The piece that presses the fruit in a manual juice press. It moves in a steel cup of 98 mm bore, guided only by the cup's wall, and may arrive tilted.

Heights are from the ledge in the cup's floor on which the plate lands. The ledge is flat from 38 to 45 mm radius and runs into the wall with a 4 mm radius. Inside it the floor slopes down to a flat middle of 15 mm radius, 3.5 mm lower. The juice holes are in this floor, so the plate should follow it closely without sealing the middle.

A link pushes on the plate's centre with up to 772 N. Its flat lower face measures 22 × 12 mm, ends 0.5 mm below the ledge's level, and has an M6 thread in the middle. Users take the plate off by hand to wash it. Juice that gets on top must find its way back. Acid juice, detergent; 30,000 a year.

Fruit acid and daily washing point to stainless 304. A round blank of 2 mm is drawn, trimmed, pierced and polished.

The link's face ends 0.5 mm below the ledge. With 2 mm of sheet under it, the plate's middle comes 2.5 mm below, so I dish it by that much. It stays 1 mm above the floor's middle while its outer land rests on the ledge. The dish is flat in the centre, where the link sits and a weld stud will go; the food side stays unbroken there.

The diameter is 95 mm, 1.5 mm clear all round. Tilted, it measures at most 95.1 mm over its lip, so it still fits; more clearance would let more pulp past. The edge turns up into a lip 8 mm high, which stiffens the disc. Its outside corner has a 6 mm radius, so the plate rides along the wall instead of digging in, and clears the cup's own corner.

Eight 3 mm holes on a 15 mm radius let juice drain back. Near the top of the dish, on a 36 mm radius, they would leave a pool up to 2.1 mm deep, about 4 ml, in the middle. At the foot of the slope they empty the dish, and their inner edges, 13.5 mm from the centre, still clear the link's face, whose corners reach 12.5 mm.

The part in CadQuery (millimetres):

```python
"""Press plate."""

from math import hypot
import cadquery as cq

SHEET = 2
SUMP_D, SUMP_DEPTH, SUMP_SLOPE = 30, 3.5, 23  # the floor is dished, to bear the pressure
PLATE_D, PLATE_H, PLATE_R = 95, 8, 4
PLATE_DISH = SUMP_DEPTH - 1  # follows the cup's floor
DRAIN_D, DRAIN_RING = 3, (15, 8)  # at the foot of the slope, so that juice that rises past the plate runs back


def outline(corners):
    """A sketch through corners, rounded where a corner has a radius."""
    points = [c[:2] for c in corners]
    face = cq.Sketch().polygon(points + points[:1])
    for c in corners:
        if len(c) > 2:
            face = face.vertices(cq.selectors.NearestToPointSelector((c[0], c[1], 0))).fillet(c[2]).reset()
    return face


def plate_skin(t):
    """Corners of the plate's face that lies t above its food side, from the axis to the lip's edge; z = 0 is the land that meets the cup's ledge."""
    lip, flat = PLATE_D / 2 - t, SUMP_D / 2 - t * (hypot(SUMP_SLOPE, PLATE_DISH) - SUMP_SLOPE) / PLATE_DISH
    return [(0, t - PLATE_DISH), (flat, t - PLATE_DISH, 20 - t), (flat + SUMP_SLOPE, t, 10 + t), (lip, t, PLATE_R + SHEET - t), (lip, PLATE_H)]


plate = (
    cq.Workplane("XZ")
    .placeSketch(outline(plate_skin(0) + plate_skin(SHEET)[::-1]))
    .revolve(360, (0, 0, 0), (0, 1, 0))
)
drain_radius, drain_count = DRAIN_RING
drains = (
    cq.Workplane("XY")
    .polarArray(drain_radius, 0, 360, drain_count)
    .circle(DRAIN_D / 2)
    .extrude(PLATE_H, both=True)
)

result = plate.cut(drains)
```
